This part carries the electronics box of a self-driving line-marking robot and ties its nose together; 1,000 are needed a year, for wet outdoor use. From the drive axle, with x forward, y left and z up from the ground, the side frames' inner faces stand at y = ±200, with M6 screws at x = 15 and 120, z = 193. Above z = 169 the frames end at x = 158; below that they run on to x = 185. The box (4 kg, 160 x 360 mm, centred at x = 116) stands on four M6 rubber mounts at x = 62 and 136, y = ±150, with their feet at z = 172, and five M16 cable glands hang from it at x = 178, y = -29 to 87. At that height the hood's inner face lies at x = 231 out to y = ±169, then runs back to x = 179 at y = ±268, and it leans forward 4° going down. Hood and bumper each need an M5 thread per side behind that slanted face, at z = 103, y = ±192 and ±231, and the bumper can push back on the nose with 840 N at z = 125, through two tongues 32 mm wide at y = ±100.

One sheet can be shelf, nose wall and screw bracket at once, so I fold it from 3 mm 5052 aluminium: laser-cut, with no tooling. The shelf lies at z = 172. Two side lips turn up against the frames and hold pressed-in M6 nuts, so the screws go in from outside.

Ahead of the frames' upper part the shelf widens to follow the hood. Two slanted lips turn down there with M5 press nuts for hood and bumper.

The nose lip, 300 mm wide, reaches down to z = 106, so the bumper butts against metal. Its push gives 840 N x 46 mm = 39 N m. Spread from the two tongues over some 225 mm of lip, that is about 115 MPa, under the alloy's yield of about 160 MPa.

A window of 32 x 148 mm lets the five glands and their cables through. The cut edges are broken after folding, because fitters reach in here.

The part in CadQuery (millimetres):

```python
"""Front deck."""

import math
import cadquery as cq


def tan(angle):
    return math.tan(math.radians(angle))


X, Y, Z = cq.Vector(1, 0, 0), cq.Vector(0, 1, 0), cq.Vector(0, 0, 1)
SHEET = 3
BEND_R = 4
CLEAR = {6: 6.6}
CLINCH_HOLE = {5: 6.4, 6: 8.7}
HOOD_WALL = 3.5
WAIST_Z = 262
WAIST_Y = 288
NOSE_DRAFT = 4
NOSE = (228, 170, WAIST_Z)
CHEEK = (166, WAIST_Y, WAIST_Z)
CHIN_Z = 100
FRAME_Y = 200
FRAME_NOSE = (158, 250)
WING_Y = 268
FRONT_DECK_Z = 172
CHEEK_TAB_Y = (210, 252)
CHIN_SCREW_Z = 103
BOX_GLAND_X, BOX_GLAND_Y = 178, [29 * k for k in range(-1, 4)]  # aerials, contactor's coil, logic supply, minus, plus
NOSE_FALL = cq.Vector(tan(NOSE_DRAFT), 0, -1)


def facet(a, along):
    """The plane of the hood that falls from a line through a, facing out."""
    return cq.Plane(origin=a, xDir=along, normal=NOSE_FALL.cross(along))


def on(plane, x=None, y=None, z=None, out=0.0):
    """The point with two given coordinates that lies `out` above a plane."""
    way, known = (X if x is None else Y if y is None else Z), cq.Vector(x or 0, y or 0, z or 0)
    return known + way * (((plane.origin - known).dot(plane.zDir) + out) / way.dot(plane.zDir))


def inside(face, x=None, y=None, z=None):
    return on(face, x, y, z, -HOOD_WALL)


def bend(face):
    """Angle and setback of the bend from the deck down to a facet."""
    angle = math.degrees(math.acos(face.zDir.z))
    return angle, (BEND_R + SHEET) * tan(angle / 2)


def deck_edge(face, x=None, y=None):
    """A point on the deck's edge where the bend to a facet begins."""
    angle, setback = bend(face)
    return on(face, x, y, FRONT_DECK_Z, -HOOD_WALL - setback * math.sin(math.radians(angle)))


def apron(face, *corners):
    """A flange folded down behind a facet, from its two lower corners (y, z, radius)."""
    angle, setback = bend(face)
    drop = NOSE_FALL * (-setback / NOSE_FALL.dot(face.yDir))
    a, b = (inside(face, y=y, z=FRONT_DECK_Z) + drop for y, _, _ in corners)
    c, d = (inside(face, y=y, z=low) for y, low, _ in corners)
    skin = cq.Plane(origin=a, xDir=face.xDir, normal=face.zDir)
    local = [skin.toLocalCoords(p) for p in (a, b, d, c)]
    panel = cq.Workplane(skin).polyline([(p.x, p.y) for p in local]).close().extrude(-SHEET)
    for point, (_, _, radius) in zip((c, d), corners):
        middle = point - face.zDir * (SHEET / 2)
        panel = panel.edges(cq.selectors.NearestToPointSelector(middle.toTuple())).fillet(radius)
    curve = (
        cq.Workplane(cq.Plane(origin=a, xDir=face.xDir, normal=face.yDir))
        .rect((b - a).Length, SHEET, centered=False)
        .revolve(angle, (0, BEND_R + SHEET, 0), (-1, BEND_R + SHEET, 0))
    )
    return panel.union(curve)


def drill(face, point, d):
    return cq.Workplane(cq.Plane(origin=point, xDir=face.xDir, normal=face.zDir)).circle(d / 2).extrude(9, both=True)


NOSE_FACE = facet(NOSE, Y)
CHEEK_FACE = facet(NOSE, cq.Vector(*CHEEK) - cq.Vector(*NOSE))

z, rail, wing = FRONT_DECK_Z, FRAME_Y - SHEET, FRAME_NOSE[0] + 3

# flat deck, set back for its bends
nose_x = deck_edge(NOSE_FACE, y=0).x
nose_y = deck_edge(CHEEK_FACE, x=nose_x).y
cheek_x = deck_edge(CHEEK_FACE, y=WING_Y).x
left = [(-8, rail - BEND_R), (wing, rail - BEND_R), (wing, WING_Y), (cheek_x, WING_Y), (nose_x, nose_y)]
plate = (
    cq.Workplane("XY", origin=(0, 0, z))
    .polyline(left + [(x, -y) for x, y in reversed(left)])
    .close()
    .extrude(-SHEET)
    .pushPoints([(x, y) for x in (62, 136) for y in (-150, 150)])
    .hole(CLEAR[6])
)
gland_window = (
    cq.Workplane("XY", origin=(BOX_GLAND_X, BOX_GLAND_Y[2], z))
    .box(32, BOX_GLAND_Y[-1] - BOX_GLAND_Y[0] + 32, 18)
    .edges("|Z")
    .fillet(10)
)

# flange behind the nose
nose_flange = apron(NOSE_FACE, (-150, CHIN_Z + 6, 5), (150, CHIN_Z + 6, 5))

# flange behind the cheek, with the chin's and the bumper's screws
cheek_flange = (
    apron(CHEEK_FACE, (179, 99, 4), (262, 74, 5))
    .cut(drill(CHEEK_FACE, on(CHEEK_FACE, y=192, z=CHIN_SCREW_Z), CLINCH_HOLE[5]))
    .cut(drill(CHEEK_FACE, inside(CHEEK_FACE, y=sum(CHEEK_TAB_Y) / 2, z=CHIN_SCREW_Z), CLINCH_HOLE[5]))
)

# upright flange along the frame
bend_y, bend_z, outer_r = rail - BEND_R, z + BEND_R, BEND_R + SHEET
s = math.sqrt(0.5)
rail_flange = (
    cq.Workplane("YZ", origin=(-3, 0, 0))
    .moveTo(bend_y, z)
    .threePointArc((bend_y + BEND_R * s, bend_z - BEND_R * s), (rail, bend_z))
    .lineTo(rail, z + 34)
    .lineTo(FRAME_Y, z + 34)
    .lineTo(FRAME_Y, bend_z)
    .threePointArc((bend_y + outer_r * s, bend_z - outer_r * s), (bend_y, z - SHEET))
    .close()
    .extrude(wing - 12 + 3)
    .edges("|Y")
    .fillet(5)
    .cut(
        cq.Workplane("XZ", origin=(0, FRAME_Y, 0))
        .pushPoints([(x, z + 21) for x in (15, 120)])
        .circle(CLINCH_HOLE[6] / 2)
        .extrude(9, both=True)
    )
)

deck = plate.cut(gland_window).union(nose_flange)
for flange in (cheek_flange, rail_flange):
    deck = deck.union(flange).union(flange.mirror("XZ"))

result = deck
```
